Where the two plates of a robot tool changer meet, compressed air at 0.8 MPa has to cross from a 3.4 mm drilling in one to a 3.4 mm drilling in the other without leaking. The seal sits in a 7 mm pocket, 4 mm deep, whose last 1.2 mm is widened to 7.8 mm, and meets a flat aluminium face that closes flush on the plate. It must stay in its pocket when the plates part, a million times over in oily factory air, yet come out by hand when worn. Eight go into each changer, 2,400 a year.

Oil mist points to nitrile, and 2,400 small round pieces a year to compression moulding. The seal is a sleeve with a 4.4 mm bore, so it doesn't throttle the 3.4 mm line.

Its lip stands 0.7 mm proud and is pressed flush as the plates close. The lip is 5.7 mm across and widens as a cone to 7.4 mm, 1 mm inside the pocket. The space round the cone gives the rubber somewhere to go; a full cylinder would be pinched between the plates. The small lip also keeps the parting force down: 0.8 × 0.785 × 5.7² = 20 N.

At 7.4 mm the body is squeezed in the 7 mm pocket and seals there. An 8 mm bead, 1.1 mm high, snaps into the widened end and holds the seal when the plates part. The mould parts at the bead, so no flash reaches the lip.

The part in build123d (millimetres):

```python
"""Port seal. z = 0 is the mating face of the plate that holds it; the pocket runs toward +z, and the lip stands proud toward -z."""

from build123d import *

EDGE = 0.5
SEAL_POCKET_H = 4
SEAL_D, SEAL_PROUD, SEAL_SHOULDER, SEAL_LIP_D, SEAL_BORE = 7.4, 0.7, 1, 5.7, 4.4
SEAL_BEAD_D, SEAL_BEAD_H = 8, 1.1  # the bead holds the seal in its groove


def half_section(points):
    """Half the section of a round piece, as (radius, z)."""
    with BuildSketch(Plane.XZ) as section:
        Polygon(*points, align=None)
    return section.sketch


r, bore, bead, bead_z = SEAL_D / 2, SEAL_BORE / 2, SEAL_BEAD_D / 2, SEAL_POCKET_H - SEAL_BEAD_H
section = half_section([(bore, -SEAL_PROUD), (SEAL_LIP_D / 2, -SEAL_PROUD), (r, SEAL_SHOULDER), (r, bead_z), (bead, bead_z),
                        (bead, SEAL_POCKET_H - EDGE), (bead - EDGE, SEAL_POCKET_H), (bore, SEAL_POCKET_H)])
with BuildPart() as seal:
    revolve(section, Axis.Z)

result = seal.part
```
